Inside a rental kayak's hull, this plate spreads the pull of the four M6 countersunk bolts that clamp a thruster to the outside. Taking the midpoint between the rear bolts as datum, the bolts stand 25 mm to each side at 0 and 60 mm ahead, and a 14 mm hole in the hull, 86.5 mm ahead and 15 mm to port, brings up three 3.6 mm leads that then bend aft; their plugs, 6 mm across, must pass too. Knocks add about 150 N to a bolt on top of its tightening, bilge water stands on the plate, feet and gear slide over it, and 500 are needed a year. The bolts are of stainless steel; polyurethane sealant beds them and the plate, and fills the hull's hole and the plate's opening round the leads.

Feet slide over this plate, so nothing may stand proud. I make it 8 mm thick, which sinks the M6 heads fully and leaves metal under them, and mill it from 6061-T6, anodised against bilge water. In the countersinks, where the stainless heads scuff the anodising, the sealant has to keep the water out.

It is 175 mm long and 70 mm wide, so the clamping force spreads well beyond the 60 × 50 mm bolt pattern. Round the rear bolts the outline swells into lobes of 10 mm radius, which keep about 3 mm of plate outside each 13.4 mm head. Ahead of the front bolts a 56 mm wide tongue surrounds the lead slot, with 6 mm of metal at its port side.

The slot is 26 × 14 mm. It covers the hull's hole and runs on aft of it, because the leads lean that way. The rims of the slot and of the outline are rounded to 1.5 mm, so that they don't cut the jackets.

CAD program (CadQuery, mm):

```python
"""Backplate. x runs aft, y to starboard and z up from the hull's inner face; the midpoint between the rear bolts is at x = -63, y = 0."""

from math import cos, radians, sin, tan
import cadquery as cq

EDGE_R = 1.5
LEAD_HOLE = (-152, -15)  # in the thruster's own plate, outside the hull; only its y is used here
BOLT_MID_X, BOLT_PITCH_X, BOLT_PITCH_Y = -93, 60, 50
BACK_T = 8
LOBE_R, LOBE_RISE, LOBE_FALL, NECK_W = 10, 35, 55, 63
SHOULDER_X, SHOULDER_R, SHOULDER_SLANT = -133.5, 14, 50
WAIST_W, WAIST_X, WAIST_R = 52, -19, 8
TAIL_W, TAIL_X, TAIL_R = 28, -7, 9
TONGUE_W, HEAD_W, HEAD_L, HEAD_X, HEAD_R, BOW_W = 56, 62, 26, -182, 3, 20
BACK_COVE = 2.5
LEAD_SLOT, LEAD_SLOT_L, LEAD_SLOT_W = (-145, LEAD_HOLE[1]), 26, 14  # over the hull's 14 hole, whose centre is at x = -149.5, and on aft of it
METRIC = {4: (0.7, 4.5, 8.96, 2.5), 5: (0.8, 5.5, 11.2, 3), 6: (1, 6.6, 13.44, 4)}
BOLT = (6, 35)
BOLT_AT = [(BOLT_MID_X + i * BOLT_PITCH_X / 2, j * BOLT_PITCH_Y / 2) for i in (-1, 1) for j in (-1, 1)]


def polar(r, angle):
    return r * cos(radians(angle)), r * sin(radians(angle))


def countersink(size):
    """Diameter, countersink diameter and angle of the hole for an ISO 10642 screw."""
    return dict(diameter=METRIC[size][1], cskDiameter=METRIC[size][2], cskAngle=90)


def rounded_polygon(turns):
    """A closed outline through corners given as x, y, radius."""
    points = [cq.Vector(x, y) for x, y, _ in turns]
    outline = cq.Workplane("XY")
    for i, (x, y, r) in enumerate(turns):
        corner = points[i]
        back = (points[i - 1] - corner).normalized()
        ahead = (points[(i + 1) % len(points)] - corner).normalized()
        half = back.getAngle(ahead) / 2
        start = corner + back * (r / tan(half))
        middle = corner + (back + ahead).normalized() * (r / sin(half) - r)
        end = corner + ahead * (r / tan(half))
        outline = outline.lineTo(start.x, start.y) if i else outline.moveTo(start.x, start.y)
        outline = outline.threePointArc((middle.x, middle.y), (end.x, end.y))
    return outline.close()


def backplate_outline():
    """A body with lobes at the rear bolts, a round tail, and a tongue that lies all round the leads' slot and ends in a blunt head."""
    side = BOLT_PITCH_Y / 2 + LOBE_R
    dx, dy = polar(LOBE_R / cos(radians((LOBE_RISE + LOBE_FALL) / 2)), 90 + (LOBE_RISE - LOBE_FALL) / 2)
    lobe_x, lobe_y = BOLT_MID_X + BOLT_PITCH_X / 2 + dx, BOLT_PITCH_Y / 2 + dy
    turns = [  # one side, from the front: x, y, radius
        (HEAD_X, BOW_W / 2, 2 * HEAD_R),
        (HEAD_X + (HEAD_W - BOW_W) / 2, HEAD_W / 2, HEAD_R),
        (HEAD_X + HEAD_L, HEAD_W / 2, HEAD_R),
        (HEAD_X + HEAD_L + (HEAD_W - TONGUE_W) / 2, TONGUE_W / 2, 2 * BACK_COVE),
        (SHOULDER_X - (side - TONGUE_W / 2) / tan(radians(SHOULDER_SLANT)), TONGUE_W / 2, BACK_COVE),
        (SHOULDER_X, side, SHOULDER_R),
        (lobe_x - (lobe_y - NECK_W / 2) / tan(radians(LOBE_RISE)), NECK_W / 2, 2 * BACK_COVE),
        (lobe_x, lobe_y, LOBE_R),
        (lobe_x + (lobe_y - WAIST_W / 2) / tan(radians(LOBE_FALL)), WAIST_W / 2, 2 * BACK_COVE),
        (WAIST_X, WAIST_W / 2, WAIST_R),
        (WAIST_X, TAIL_W / 2, BACK_COVE),
        (TAIL_X, TAIL_W / 2, TAIL_R),
    ]
    turns = [(x, -y, r) for x, y, r in turns] + turns[::-1]
    return rounded_polygon(turns)


result = (
    backplate_outline()
    .extrude(BACK_T)
    .copyWorkplane(cq.Workplane("XY", origin=(0, 0, BACK_T)))
    .pushPoints([LEAD_SLOT])
    .slot2D(LEAD_SLOT_L, LEAD_SLOT_W)
    .cutThruAll()
    .faces("|Z")
    .edges()
    .fillet(EDGE_R)
    .pushPoints(BOLT_AT)
    .cskHole(**countersink(BOLT[0]))
)
```
